We need the lid of a small servo, which also carries the servo in its mount. Datum: the rim, on the case's centre.

- Below: a 40 x 20 mm case, R1.5, with a round-ended lip 37.55 x 17.55, 1 high, and a 0.5 O-ring. Four M2 screws reach 6.1 up at ±17.7, ±7.7.
- x = -10: bearing 6 x 12 x 3, top at 12. Above it, an O-ring of 0.8 cord on the 5.99 shaft. The horn turns at 14.7 and above.
- Same axis: a gear 17 across at 1.2 to 5.7. Its dog, 3 wide, reaches from radius 4.6 to 7.25 and up to 8.6. Stop it 92.5° either side of -x.
- x = 0.75 and 9.75: bushes 3 x 1.5, seated at 9. A 14.8 wheel turns at x = 0.75, up to 8.5.
- Mount face at 1.4, M4 screws on 49 x 10.

Loads: 456 N on the bearing, 3.4 N·m on the stops. Splashes. 4,000 a year.

The stops decide the material. At 3.4 N·m the dog presses with about 515 N on a strip 1.0 x 2.5 mm, or 200 MPa. 6061-T6 bears that and a moulded plastic wouldn't.

I mill it from a billet and cut the gear room, bearing seat, seal seat and bush holes from below in one set-up, so that the three axes stay true to each other. The room has round ends, which leaves metal in the corners for threads 6.9 deep.

Two lugs hang 2.9 from the roof, outside a radius of 6.25, where the dog reaches. The seal's seat is 7.3 across and squeezes the 0.8 cord to 0.66. A 13 mm boss covers the bearing's top with 0.5 of wall, and a thin collar closes round the shaft.

The tabs are 2.4 thick with an R1.1 root. Their 4.5 mm holes open to the ends by narrow slots.

The part in build123d (millimetres):

```python
"""Top case."""

import math
from collections import namedtuple
from build123d import *

CASE_L, CASE_W, CASE_R = 40, 20, 1.5
TOP_H = 9.9
EDGE = 0.15  # break on the rim's outer edge and on the mouths of the bearing and bush seats
EDGE_R, BLEND_R = 0.4, 0.5  # round on the upper outer edges of case, cap and boss; blend at the foot of cap, boss and collar
OUTPUT_X = -10
TAB_L, TAB_W, TAB_T, TAB_R, TAB_RISE = 53.6, 17.5, 2.4, 1.5, 1.4
TAB_ROOT_R = 1.1  # cutter's radius between tab and case
MOUNT_X, MOUNT_Y, MOUNT_D, MOUNT_SLOT = 49, 10, 4.5, 1.8  # standard servo mounting pattern
CAP_W, CAP_H, CAP_END, CAP_END_R, CAP_CORNER_R = 16.8, 1.6, 17.3, 12, 2
BOSS_D, BOSS_H, COLLAR_D, COLLAR_H = 13, 1.9, 10, 0.6
ROOM_L, ROOM_W = 37.6, 17.6  # round-ended mouth of the top and middle cases
REBATE_W, REBATE_H = 0.6, 0.4  # squeezes the seam ring by a fifth
SCREW_X, SCREW_Y = 35.4, 15.4
CASE_SCREW_D = 2
CASE_THREAD_L, CASE_PILOT_D, CASE_PILOT_L = 6.9, 1.6, 7.8
Mesh = namedtuple("Mesh", "module pinion wheel width thinning")  # teeth of each gear, the wheel's width, and what comes off each tooth for backlash
MESH_1 = Mesh(0.3, 9, 51, 1, 0.015)
MESH_4 = Mesh(0.5, 10, 33, 4.5, 0.005)
CENTRE_X = OUTPUT_X + MESH_4.module * (MESH_4.pinion + MESH_4.wheel) / 2
MOTOR_X = CENTRE_X + MESH_1.module * (MESH_1.pinion + MESH_1.wheel) / 2
LIGHT_PRESS = 0.01  # of the outer rings
BUSH_D = 3
BUSH_L = 1.5
UPPER_BEARING = (6, 12, 3)
UPPER_SEAT_D = UPPER_BEARING[1] - LIGHT_PRESS
STOP_W = 3
TRAVEL = 185
SHAFT_SEAL_SEAT_D = 7.3
SHAFT_HOLE_D = 6.2
ROOF_H, LUG_H, LUG_CORNER_R = 9, 2.9, 1.1
WHEEL_ROOM_D, HUB_ROOM_D = 15.3, 12.5
BEARING_SEAT_H, RING_RELIEF_D, RING_RELIEF_H, SEAL_SEAT_H = 12, 10.6, 0.2, 13.4
BUSH_PILOT_D, BUSH_PILOT_L = 2.8, 0.5
UP = (Align.CENTER, Align.CENTER, Align.MIN)
SCREWS = [(i * SCREW_X / 2, j * SCREW_Y / 2) for i, j in ((-1, -1), (1, -1), (1, 1), (-1, 1))]
MOUNTS = [(i * MOUNT_X / 2, j * MOUNT_Y / 2) for i, j in ((-1, -1), (1, -1), (1, 1), (-1, 1))]


def level(z):
    return Plane.XY.offset(z)


def rim(part, z):
    """The outer edges of the flat faces at height z."""
    return [edge for face in part.faces().filter_by(Plane.XY) if abs(face.center().Z - z) < 1e-4 for edge in face.outer_wire().edges()]


def foot(part, z):
    """The edges where something rises from the flat faces at height z."""
    return [edge for face in part.faces().filter_by(Plane.XY) if abs(face.center().Z - z) < 1e-4 for wire in face.inner_wires() for edge in wire.edges()]


def rounds(part, z, *diameters):
    """The circular edges of these diameters at height z."""
    return [edge for edge in part.edges().filter_by(GeomType.CIRCLE) if abs(edge.arc_center.Z - z) < 1e-4 and any(abs(2 * edge.radius - d) < 1e-4 for d in diameters)]


def drilled(diameter, depth, angle=140):
    """A drilled hole with its point, from z = 0 upward."""
    point = diameter / 2 / math.tan(math.radians(angle / 2))
    return Solid.make_cylinder(diameter / 2, depth) + Solid.make_cone(diameter / 2, 0, point, level(depth))


def case_outline():
    with BuildSketch() as outline:
        RectangleRounded(CASE_L, CASE_W, CASE_R)
    return outline.sketch


def obround(length, width, grow=0):
    with BuildSketch() as outline:
        SlotOverall(length + 2 * grow, width + 2 * grow)
    return outline.sketch


def tab_outline():
    with BuildSketch() as outline:
        RectangleRounded(CASE_L, CASE_W, CASE_R)
        RectangleRounded(TAB_L, TAB_W, TAB_R)
        fillet([v for v in outline.vertices() if abs(abs(v.Y) - TAB_W / 2) < 1e-4 and abs(v.X) < CASE_L / 2], TAB_ROOT_R)
    return outline.sketch


def cap_outline():
    with BuildSketch() as outline:
        with Locations((CAP_END - CAP_END_R, 0)):
            Circle(CAP_END_R)
        Rectangle(CASE_L, CAP_W, mode=Mode.INTERSECT)
        with Locations(((OUTPUT_X + CAP_W / 2) / 2, 0)):
            SlotCenterToCenter(CAP_W / 2 - OUTPUT_X, CAP_W)
        fillet([v for v in outline.vertices() if abs(abs(v.Y) - CAP_W / 2) < 1e-4 and v.X > CAP_END - CAP_W / 4], CAP_CORNER_R)
    return outline.sketch


def roof_outline():
    """The upper part of the gear room: all of it but two lugs, whose faces stop the output gear's dog."""
    stop_angle = 180 - TRAVEL / 2
    with BuildSketch() as lug:
        with Locations(Location((OUTPUT_X, 0), stop_angle)):
            with Locations((0, -STOP_W / 2)):
                Rectangle(CASE_W, CENTRE_X - OUTPUT_X, align=(Align.MIN, Align.MAX))
        with Locations((OUTPUT_X, 0)):
            Circle(HUB_ROOM_D / 2, mode=Mode.SUBTRACT)
        with Locations((CENTRE_X, 0)):
            Circle(WHEEL_ROOM_D / 2, mode=Mode.SUBTRACT)
            Rectangle(WHEEL_ROOM_D / 2, CASE_L * 2, mode=Mode.SUBTRACT)
        mirror(about=Plane.XZ)
    with BuildSketch() as outline:
        SlotOverall(ROOM_L, ROOM_W)
        add(lug.sketch, mode=Mode.SUBTRACT)
        fillet([v for v in outline.vertices() if abs(abs(v.Y) - ROOM_W / 2) < 1e-4 and OUTPUT_X + 0.1 < v.X < CENTRE_X], LUG_CORNER_R)
    return outline.sketch


cap_top = TOP_H + CAP_H
boss_top = cap_top + BOSS_H
with BuildPart() as case:
    extrude(case_outline(), TOP_H)
    with BuildSketch(level(TAB_RISE)):
        add(tab_outline())
    extrude(amount=TAB_T)
    with BuildSketch(level(TOP_H)):
        add(cap_outline())
    extrude(amount=CAP_H)
    with Locations((OUTPUT_X, 0, cap_top)):
        Cylinder(BOSS_D / 2, BOSS_H, align=UP)
        Cylinder(COLLAR_D / 2, BOSS_H + COLLAR_H, align=UP)
    chamfer(rim(case, 0), EDGE)
    for z in (TOP_H, cap_top, boss_top):
        fillet(rim(case, z), EDGE_R)
        fillet(foot(case, z), BLEND_R)
    # Mounting holes, open to the ends of the tabs
    with BuildSketch(level(TAB_RISE)):
        with Locations(*MOUNTS):
            Circle(MOUNT_D / 2)
        with GridLocations(MOUNT_X + MOUNT_D, MOUNT_Y, 2, 2):
            Rectangle(MOUNT_D, MOUNT_SLOT)
    extrude(amount=TAB_T, mode=Mode.SUBTRACT)
    # Gear room with its stop lugs, and the rebate for the seam ring
    extrude(obround(ROOM_L, ROOM_W), ROOF_H - LUG_H, mode=Mode.SUBTRACT)
    extrude(roof_outline(), ROOF_H, dir=(0, 0, 1), mode=Mode.SUBTRACT)
    extrude(obround(ROOM_L, ROOM_W, REBATE_W), REBATE_H, mode=Mode.SUBTRACT)
    # Seats of the upper bearing, the shaft seal and the bushes
    with Locations((OUTPUT_X, 0)):
        Cylinder(UPPER_SEAT_D / 2, BEARING_SEAT_H, align=UP, mode=Mode.SUBTRACT)
        Cylinder(RING_RELIEF_D / 2, BEARING_SEAT_H + RING_RELIEF_H, align=UP, mode=Mode.SUBTRACT)
        Cylinder(SHAFT_SEAL_SEAT_D / 2, SEAL_SEAT_H, align=UP, mode=Mode.SUBTRACT)
        Cylinder(SHAFT_HOLE_D / 2, boss_top + COLLAR_H, align=UP, mode=Mode.SUBTRACT)
    with Locations((CENTRE_X, 0, ROOF_H), (MOTOR_X, 0, ROOF_H)):
        Cylinder(BUSH_D / 2, BUSH_L, align=UP, mode=Mode.SUBTRACT)
        Cylinder(BUSH_PILOT_D / 2, BUSH_L + BUSH_PILOT_L, align=UP, mode=Mode.SUBTRACT)
    chamfer(rounds(case, ROOF_H, BUSH_D, UPPER_SEAT_D), EDGE)
    # Threads of the case screws
    with Locations(*SCREWS):
        Cylinder(CASE_SCREW_D / 2, CASE_THREAD_L, align=UP, mode=Mode.SUBTRACT)
        add(drilled(CASE_PILOT_D, CASE_PILOT_L), mode=Mode.SUBTRACT)

result = case.part
```
